- Gives a pipette's thumb stroke two stops: a sprung one at the end of the dose and a hard one 3 mm lower.
- Datum: top of a fixed partition in the handle; heights upwards. The rod's hole in the partition is 7.2 mm wide.
- A calibration nut with an 11 mm bore limits the sleeve at 15.25 mm.
- A push rod with a 6.8 mm spigot runs through the middle. Its 10 mm shoulder lands on the sleeve's top.
- Spring: 12 mm outside, 0.9 mm wire. It stands on the partition and ends at 13.75 mm, pushing up with 8 to 11 N.
- The handle's bore around it is at least 15.2 mm wide where the sleeve's top end moves.
- Thumb load at the hard stop: 25 N.
- 50,000 needed yearly.

A flange and a skirt do both jobs. The flange lies between spring and calibration nut, so it is 15.25 - 13.75 = 1.5 mm thick. The skirt hangs inside the spring and ends 3 mm above the partition, which makes the sleeve 12.25 mm high.

POM suits the sliding spigot and the repeated landings. The bore is 7.0 mm at the top and widens downwards with draft. The skirt is 9.6 mm outside, in a spring with 10.2 mm inside, so it keeps the spring centred. Its lower end has 28 mm² of face, and 25 N puts only 0.9 MPa on it.

The flange is 14.7 mm across. Its inner part meets the rod's shoulder and its outer part meets the nut, so the rod pushes the sleeve down off the nut without touching the nut itself.

A flat 0.6 mm deep on the rim takes the gate mark, which would otherwise rub in the handle's bore.

The model, in FreeCAD:

```python
"""Stop sleeve. z = 0 is the skirt's lower end, which rests 3 mm above the partition.

SPRING_FLOOR (the partition's top), KNOB_SHOULDER (the rod's shoulder with the thumb off, at the largest dose),
FIRST_STOP and SKIRT_Z are heights above the pipette's nose.
"""

import FreeCAD as App
import Part
from FreeCAD import Vector
from math import radians, tan

DRAFT = 0.6
TAPER = tan(radians(DRAFT))
GATE_FLAT = 0.6  # the depth of a flat that keeps a gate's vestige off the next piece
SCREW_PITCH = 0.35
TURNS = 24
STROKE = (TURNS + 1) * SCREW_PITCH
BLOW_OUT = 3
SPRING_FLOOR = 183
CHAMBER_R = 7.7
KNOB_SHOULDER = 207
SPIGOT_R = 3.4
FIRST_STOP = KNOB_SHOULDER - STROKE
SKIRT_Z, SKIRT_R, FLANGE_T = SPRING_FLOOR + BLOW_OUT, 4.8, 1.5

top, bore = FIRST_STOP - SKIRT_Z, SPIGOT_R + 0.1
flange, rim = top - FLANGE_T, CHAMBER_R - 0.35

sleeve = Part.makeCone(SKIRT_R - flange * TAPER, SKIRT_R, flange)
sleeve = sleeve.fuse(Part.makeCylinder(rim, FLANGE_T, Vector(0, 0, flange)))
sleeve = sleeve.cut(Part.makeCone(bore + top * TAPER, bore, top))
sleeve = sleeve.cut(Part.makeBox(rim, 2 * rim, top, Vector(rim - GATE_FLAT, -rim, 0)))  # the gate's flat

result = sleeve
Part.show(result)
```
